It holds a proximity sensor at the nose of a small robot and keeps its aim. Datum: a point on the deck's top; X runs forward under the beam, Z up, millimetres.

- Sensor: M18 x 1 barrel, clamped between two ribbed nuts, 24.5 across and 8.2 thick.
- The beam's axis passes X −1.4 at Z 20.5 and rises 4 degrees forward, because the deck dips by that much along the beam.
- The front nut's seat is square to the beam at that point.
- The deck is 3 thick, with two 3.2 holes at X −11, Y ±7.
- A hand may push the sensor back along the beam with 20 N.
- The cost leaves no room for a mould.
- Needed: 6,000 a year, for indoor use.

Without a mould, a bent strip is the simplest holder. I laser cut it from 3 mm acrylic, heat one line and bend it over a form, so that the upright leans back 4 degrees and sits square to the beam.

The upright has an 18.4 mm hole for the M18 barrel. It is 27 mm wide with a round top, which leaves 4.3 mm around the hole and a full seat for the 24.5 mm nuts.

The bend has an inside radius of 3 mm, one thickness, so the acrylic doesn't craze. The nuts seat on flat sheet, about 2 mm above the bend.

The foot reaches back to X −16.5. Its 3.2 mm holes lie 3 mm clear of the bend, so they stay round. The 20 N push acts 19 mm above the foot's mid-plane, which makes 380 Nmm. Across the 20.6 mm left between and beside the holes, that is 12 MPa, which I accept in laser-cut acrylic.

The model, in FreeCAD:

```python
"""Sensor bracket."""

import math

import FreeCAD as App
import Part
from FreeCAD import Vector

M3_HOLE = 3.2
SHEET = 3
SENSOR_HIGH = 20.5
SENSOR_TILT = 4  # the upright leans back by as much as the nose dips, so that the beam lies level
BRACKET_WIDE, FOOT_LONG, BEND_R, BRACKET_BORE = 27, 16.5, 3, 18.4
FOOT_HOLES = [(-11, -7), (-11, 7)]

tilt = math.radians(SENSOR_TILT)
sin, cos = math.sin(tilt), math.cos(tilt)


def upright():
    """The front face of the sensor bracket, with its origin in the bore."""
    return App.Placement(
        Vector(-SENSOR_HIGH * sin, 0, SENSOR_HIGH * cos),
        App.Rotation(Vector(0, 1, 0), Vector(-sin, 0, cos), Vector(cos, 0, sin), "ZXY"),
    )


def nearest_edge(shape, point):
    """The edge whose middle lies nearest to the point."""
    return min(shape.Edges, key=lambda edge: edge.CenterOfMass.distanceToPoint(point))


top = upright().Base
corner = -SHEET * math.tan(tilt) - SHEET / cos  # where the back of the upright meets the foot

# foot and upright, up to the middle of the bore
profile = [
    (-FOOT_LONG, 0),
    (0, 0),
    (top.x, top.z),
    (top.x - SHEET * cos, top.z - SHEET * sin),
    (corner, SHEET),
    (-FOOT_LONG, SHEET),
    (-FOOT_LONG, 0),
]
outline = Part.makePolygon([Vector(x, -BRACKET_WIDE / 2, z) for x, z in profile])
bracket = Part.Face(outline).extrude(Vector(0, BRACKET_WIDE, 0))
bracket = bracket.makeFillet(BEND_R + SHEET, [nearest_edge(bracket, Vector(0, 0, 0))])
bracket = bracket.makeFillet(BEND_R, [nearest_edge(bracket, Vector(corner, 0, SHEET))])

# round head
left = Vector(-BRACKET_WIDE / 2, 0, 0)
right = Vector(BRACKET_WIDE / 2, 0, 0)
arc = Part.Arc(left, Vector(0, BRACKET_WIDE / 2, 0), right)
chord = Part.LineSegment(right, left)
head = Part.Face(Part.Wire([arc.toShape(), chord.toShape()])).extrude(Vector(0, 0, -SHEET))
head.Placement = upright()

bore = Part.makeCylinder(BRACKET_BORE / 2, SHEET, Vector(0, 0, -SHEET))
bore.Placement = upright()
foot_holes = [Part.makeCylinder(M3_HOLE / 2, SHEET, Vector(x, y, 0)) for x, y in FOOT_HOLES]

result = bracket.fuse(head).removeSplitter().cut([bore] + foot_holes)
Part.show(result)
```
